An arm with a two-fingered claw is wanted for the left side of a card robot, hanging lowered and shaking as the toy runs. It is glued to a flat side wall that leans inward by 19 degrees. Measured from the middle of that wall's bottom edge, the shoulder is 34 mm up the wall and 17.5 mm forward, with the table 64 mm below it. The crease at the arm's root passes through the shoulder and leans 33 degrees back from straight up the wall, with the glued tab behind it. The arm may reach 110 mm out from the robot's middle, which is 19 mm inside the shoulder. It carries only itself, is flung about 10 degrees each way when the toy starts, and must spring back. It is glued on at the factory; 50,000 a year.

With no load but its own weight, the arm needs no pivot: one die-cut piece of 0.4 mm card bends at its root and springs back. A tab, 12 x 10 mm, is glued to the wall. The crease beside it folds through 124 degrees, so the arm stands 34 degrees past square to the wall.

The upper arm is 30 mm long and tapers from 12 to 7.5 mm, which keeps it light toward the claw. A 48-degree elbow lets the 27.5 mm forearm droop, still clear of the table. Discs of 17 mm at the elbow and 13.5 mm at the wrist cover the joins, where narrow bars alone would crease. Two fingers spread 46 degrees each way and turn inward again at their knuckles. Beyond the crease, the outline's sharp corners are rounded to 0.5 mm.

CAD program (build123d, mm):

```python
"""Left arm. The origin is the shoulder, in the middle of the tab's edge at the crease, on the glued face;
x runs up the wall along the crease, y from the tab to the crease, and z out of the wall."""

from collections import namedtuple
from math import cos, radians, sin
from build123d import *

CARD, CORNER_R = 0.4, 0.5
CREASE_R = 0.4
SLIT_L = 2
ARM_TAB = 10
UPPER_ARM, UPPER_ROOT_W, UPPER_TIP_W = 30, 12, 7.5
FOREARM, FOREARM_ROOT_W, FOREARM_TIP_W, ELBOW_ANGLE = 27.5, 9.5, 5.5, 48
FINGER, FINGER_ROOT_W, FINGER_TIP_W, FINGER_SPREAD = 18.5, 6.5, 4, 46
CLAW, CLAW_ROOT_W, CLAW_TIP_W, CLAW_ANGLE = 11, 5, 2.6, 23
ELBOW_D, WRIST_D, KNUCKLE_D = 17, 13.5, 7.5
LEFT_FOLD = 124
LEFT_SKEW = -2


def polar(length, angle, start=(0, 0)):
    return (start[0] + length * cos(radians(angle)), start[1] + length * sin(radians(angle)))


Panel = namedtuple("Panel", "sketch folds", defaults=[()])
Fold = namedtuple("Fold", "start end angle panel slits", defaults=[0])


def outline(*corners):
    with BuildSketch() as sketch:
        Polygon(*corners, align=None)
    return sketch.sketch


def limb(start, angle, length, root_w, tip_w):
    """A tapering bar."""
    end = polar(length, angle, start)
    return outline(polar(root_w / 2, angle - 90, start), polar(tip_w / 2, angle - 90, end), polar(tip_w / 2, angle + 90, end), polar(root_w / 2, angle + 90, start))


def sharp_corners(sketch):
    """The corners of an outline at which its edges don't run on smoothly."""
    edges = sketch.face().outer_wire().order_edges()
    kinks = [b @ 0 for a, b in zip(edges, edges[1:] + edges[:1]) if (a % 1).get_angle(b % 0) > 5]
    return sketch.vertices().filter_by(lambda v: any((Vector(v) - kink).length < 1e-4 for kink in kinks))


def fold_edge(plane, fold):
    """The plane of the next panel before it is folded."""
    start, end = plane.from_local_coords(fold.start), plane.from_local_coords(fold.end)
    return Plane(end, start - end, plane.z_dir)


def fold_axis(edge, angle):
    return Axis(edge.from_local_coords((0, 0, CARD + CREASE_R if angle > 0 else -CREASE_R)), edge.x_dir * (1 if angle > 0 else -1))


def folded(plane, fold):
    """The plane of the next panel after it is folded."""
    edge = fold_edge(plane, fold)
    axis, turn = fold_axis(edge, fold.angle), abs(fold.angle)
    way = Axis((0, 0, 0), axis.direction)
    return Plane(axis.position + (edge.origin - axis.position).rotate(way, turn), edge.x_dir, edge.z_dir.rotate(way, turn))


def bridges(fold):
    """The stretches of a crease that its slits leave standing."""
    length = (Vector(fold.end) - Vector(fold.start)).length
    ends = [0, *[length * (k + 0.5) / fold.slits + side * SLIT_L / 2 for k in range(fold.slits) for side in (-1, 1)], length]
    return list(zip(ends[::2], ends[1::2]))


def fold_up(panel, plane):
    """Adds a panel, its creases and all that hangs on them to the part being built."""
    extrude(plane * panel.sketch, CARD, dir=plane.z_dir)
    for fold in panel.folds:
        edge = fold_edge(plane, fold)
        for start, end in bridges(fold):
            section = Plane(edge.origin, edge.x_dir, -edge.y_dir) * outline((start, 0), (end, 0), (end, CARD), (start, CARD))
            revolve(section.face(), fold_axis(edge, fold.angle), abs(fold.angle))
        fold_up(fold.panel, folded(plane, fold))


def arm_net(fold_angle, skew):
    """The glued tab, and on its crease the arm: upper arm, elbow, forearm, wrist and two fingers."""
    upper = 90 - skew
    fore = upper + ELBOW_ANGLE
    elbow = polar(UPPER_ARM, upper, (UPPER_ROOT_W / 2, 0))
    wrist = polar(FOREARM, fore, elbow)
    with BuildSketch() as arm:
        Polygon((0, 0), (UPPER_ROOT_W, 0), polar(UPPER_TIP_W / 2, upper - 90, elbow), polar(UPPER_TIP_W / 2, upper + 90, elbow), align=None)
        add(limb(elbow, fore, FOREARM, FOREARM_ROOT_W, FOREARM_TIP_W))
        with Locations(elbow):
            Circle(ELBOW_D / 2)
        with Locations(wrist):
            Circle(WRIST_D / 2)
        for side in (1, -1):
            knuckle = polar(FINGER, fore + side * FINGER_SPREAD, wrist)
            add(limb(wrist, fore + side * FINGER_SPREAD, FINGER, FINGER_ROOT_W, FINGER_TIP_W))
            add(limb(knuckle, fore - side * CLAW_ANGLE, CLAW, CLAW_ROOT_W, CLAW_TIP_W))
            with Locations(knuckle):
                Circle(KNUCKLE_D / 2)
        fillet(sharp_corners(arm).filter_by(lambda v: v.Y > CORNER_R), CORNER_R)
    half = UPPER_ROOT_W / 2
    tab = outline((-half, -ARM_TAB), (half, -ARM_TAB), (half, 0), (-half, 0))
    return Panel(tab, [Fold((half, 0), (-half, 0), fold_angle, Panel(arm.sketch))])


with BuildPart() as arm:
    fold_up(arm_net(LEFT_FOLD, LEFT_SKEW), Plane.XY)

result = arm.part
```
